Upper half of a 640 g drone battery's case. Y runs back from the front end, Z up from the seam.

- Lower half: 64 × 157 mm with R3 corners at the seam, underside at Z -17. Tongues 0.6 mm thick and 1.2 mm high rise from the inner half of its long walls, Y 4 to 120; before the weld they are 0.25 mm thicker on the outside, which melts away. A cross wall reaches the seam at Y 121.3 to 122.5.
- Tunnel it slides in: 64.4 mm wide at the seam, 63.8 at its roof, Z 27.4; its floor is at Z -18.1, and two rails on it, 26 mm either side of centre, carry the pack at Z -17. A groove in the roof, 5.2 mm wide and 8 mm left of centre, reaches Z 30.2 from Y 5 aft. The pack must not enter upside down.
- Cells: glued down, Y 16 to 121, top at Z 20.8. They may swell 3.7 mm, under 6 mm foam that packs down to 1.2 mm.
- Circuit board: 54 mm wide, stands across the pack at Y 9.5 to 10.7, top at Z 21.
- Side latches, centred on the seam: buttons 17 × 16 mm at Y 135 to 152, hooks 4.6 × 10 mm at Y 125 to 129.6. Each slides on a stem at Y 143.5, which tapers inward from 3.2 to 2.8 mm, pushed out by a spring. This end gets wet.

It must not go on burning by itself. 30,000 a year.

Swelling cells set the height. They need 3.7 + 1.2 = 4.9 mm above the stack; the roof's inside at Z 25.9 gives 5.1 mm. With a 1.2 mm wall the outside is at Z 27.1, 0.3 mm under the tunnel.

The foam must not use up that 0.3 mm. Swollen cells would squeeze a 6 mm sheet to 5.1 - 3.7 = 1.4 mm, which presses with tens of kPa, while about 3 kPa already bulges the 61 mm wide roof by 0.3 mm: the pack could jam in the tunnel. So the foam's designer is asked for a sheet 1.2 mm thick instead, and the lid is drawn for that; no pack may be built before the foam is changed. Over glued cells, which it needn't hold down, it takes 4.9 mm at most with the swelling, 0.2 mm less than there is, and never presses on the roof.

PC-ABS V0 puts itself out, is tough, and welds well. The case is injection-moulded with 0.8° of draft. Rebates in the long walls take the lower half's tongues for an ultrasonic shear weld, so no screws stand beside the cells.

A hollow rib on the roof, 4.3 mm wide and 2.8 mm high, runs in the groove with about 0.45 mm a side. Turned over, the pack meets the tunnel's floor with this rib and has no way in.

The lid holds the upper half of each latch window, with 0.15 mm at the ends. Inside, a cross wall just behind the cells keeps the latches' water away from them. By itself it would leak: it only butts against the lower half's cross wall, and the weld ends short of it at Y 120. So a 1 mm bead of solvent-free sealant is laid along the whole edge of the lower half's wall, some 61 mm, and on over the rims of the long walls to the ends of the tongues, just before the halves are welded. It squeezes out by about 0.5 mm, which stays clear of the latches, 0.9 mm behind the wall. On the outside of the case it is wiped off flush, as the tunnel leaves only 0.2 mm a side. Two ribs on each side form half-round seats for the latch's stem, about 19 mm apart so that it doesn't tilt. The outer rib also carries the spring.

The part in build123d (millimetres):

```python
"""Battery lid. The front end lies at Y = -62 and the seam at Z = 45.5; +X is the left side."""

import math
from collections import namedtuple
from build123d import *

WELD_STEP = 1.2
PACK_HALF, PACK_Y, PACK_Z, PACK_SEAM, PACK_WALL = 32, (-62, 95), (28.5, 72.6), 45.5, 1.2
CELL = (59, 105, 6.1)
CELL_Y = 6.5
KEY_X, KEY_W, KEY_H, KEY_Y = 8, 4.4, 2.8, (-56, 72)  # the off-centre rib that lets the battery in one way up only
LATCH_Y = (73, 90)
LATCH_H = 16
HOOK_Y = (63, 67.6)
HOOK_H = 10
LATCH_STOP = 26.85
LATCH_STEM = 2.8
LATCH_GUIDE = 7
Board = namedtuple("Board", "size corner holes hole_d at flipped sockets")
PACK = Board((54, 36, 1.2), 2, [], 0, (0, -51.3, 48.5), False, dict(cells=(0, 13.5), poles=(0, -9.5)))
CUT = Mode.SUBTRACT


def tan(degrees):
    return math.tan(math.radians(degrees))


def pair(*shapes):
    return [*shapes, *(s.mirror(Plane.YZ) for s in shapes)]


def facing(point, axis):
    return Location(Plane(point, z_dir=axis))


def block(x0, x1, y0, y1, z0, z1):
    return Solid.make_box(x1 - x0, y1 - y0, z1 - z0, Plane((x0, y0, z0)))


def pin(x, y, root, tip, d, draft=0.0):
    """An upright round, d across at its tip, that widens toward its root."""
    at, length = Plane((x, y, tip), x_dir=(3, 2, 0), z_dir=(0, 0, root - tip)), abs(root - tip)
    return Solid.make_cone(d / 2, d / 2 + length * tan(draft), length, at) if draft else Solid.make_cylinder(d / 2, length, at)


def flat(points, corner=0.0, at=Plane.XY):
    face = Face(Wire.make_polygon([(*p, 0) for p in points]))
    return at * (face.fillet_2d(corner, face.vertices()) if corner else face)


def rounded(x, y, z, w, l, corner):
    return flat([(x + a * w / 2, y + b * l / 2) for a, b in ((-1, -1), (1, -1), (1, 1), (-1, 1))], corner, Plane.XY.offset(z))


def ruled(*faces):
    return Solid.make_loft([f.outer_wire() for f in faces], ruled=True)


def pad(x, y, root, tip, w, l, corner=0.0, draft=1.0):
    """An upright bar with round corners, w by l at its tip, that widens toward its root."""
    grow = abs(root - tip) * tan(draft)
    return ruled(rounded(x, y, tip, w, l, corner), rounded(x, y, root, w + 2 * grow, l + 2 * grow, corner and corner + grow))


def latch_notches(way):
    """Half of the windows for buttons and hooks: way is 1 in the lid and -1 in the tray."""
    return pair(*(pad(PACK_HALF, sum(span) / 2, PACK_SEAM - way, PACK_SEAM + way * (height / 2 + 0.1), 3, span[1] - span[0] + 0.3) for span, height in ((LATCH_Y, LATCH_H), (HOOK_Y, HOOK_H))))


def weld_steps(play=0.0):
    """The tongues of the shear weld along the tray's long walls; with play, their rebates in the lid."""
    return pair(block(PACK_HALF - PACK_WALL + 0.02 - 5 * play, PACK_HALF - PACK_WALL / 2, PACK_Y[0] + 4 - play, CELL_Y + CELL[1] / 2 - 1 + play, PACK_SEAM - 0.3, PACK_SEAM + WELD_STEP + play))


def pack_key(wall=0.0):
    return pad(KEY_X, sum(KEY_Y) / 2, PACK_Z[1] - 0.6 - wall, PACK_Z[1] + KEY_H - wall, KEY_W - 0.1 - 2 * wall, KEY_Y[1] - KEY_Y[0] - 2 * wall, 0.5)


def pack_half(end):
    """The lower or upper half of the case, whose floor or roof lies at the height end."""
    way, y, length = math.copysign(1, end - PACK_SEAM), sum(PACK_Y) / 2, PACK_Y[1] - PACK_Y[0]
    inside, lean = end - way * PACK_WALL, abs(end - PACK_SEAM) * tan(0.8)
    button, hook = sum(LATCH_Y) / 2, sum(HOOK_Y) / 2
    with BuildPart() as room:
        add(pad(0, y, PACK_SEAM - way * 0.1, inside, 2 * (PACK_HALF - lean - PACK_WALL), length - 2 * (lean + PACK_WALL), 1.6, 0.8))
        fillet(room.faces().sort_by(Axis.Z)[-(way > 0)].edges(), 1)
        if way > 0:
            add(pack_key(PACK_WALL))
        guide = PACK_SEAM + way * (LATCH_H / 2 + 0.2)
        add(pad(0, CELL_Y + CELL[1] / 2 + 0.9, end + way * KEY_H, PACK_SEAM, 2 * PACK_HALF, 1.2, 0, 0.6), mode=CUT)  # shuts the cells off from the latches' wet room, with a bead of sealant along its edge
        add(pair(pad(LATCH_STOP - 0.6, button - 3, end, PACK_SEAM, 1.2, 22, 0, 0.6),  # the latch's stop, and the spring's seat
                 pad(LATCH_GUIDE, button, end, PACK_SEAM, 1.2, 11, 0, 0.6),  # the far seat of its stem
                 *(pad((LATCH_STOP - 0.6 + LATCH_GUIDE) / 2, button + offset, end, PACK_SEAM, LATCH_STOP - 0.6 - LATCH_GUIDE, 1.1, 0, 0.6) for offset in (-4.8, 4.8)),  # the gussets between them
                 *(pad(29.1, y, end, guide, 5.6, 1.2, 0, 0.6) for y in (hook + 4.5, LATCH_Y[1] - 2)),  # the latch's guides
                 pad(27.5, PACK.at[1] + 0.8, end, PACK_SEAM, 8.8, 1.2, 0, 0.6)), mode=CUT)  # behind the board
    with BuildPart() as case:
        add(pad(0, y, PACK_SEAM, end, 2 * (PACK_HALF - lean), length - 2 * lean, 2.8, 0.8))
        fillet(case.faces().sort_by(Axis.Z)[-(way > 0)].edges(), 2.2)
        if way > 0:
            add(pack_key())
        add(room.part, mode=CUT)
        seats = [facing((x, button, PACK_SEAM), (1, 0, 0)) * pin(0, 0, -2, 1, d) for x, d in ((LATCH_STOP, LATCH_STEM + 0.7), (LATCH_GUIDE, LATCH_STEM + 0.25))]
        add(latch_notches(way) + pair(*seats), mode=CUT)
    return case.part


with BuildPart() as battery_lid:
    add(pack_half(PACK_Z[1]))
    add(weld_steps(0.1), mode=CUT)

result = battery_lid.part
```
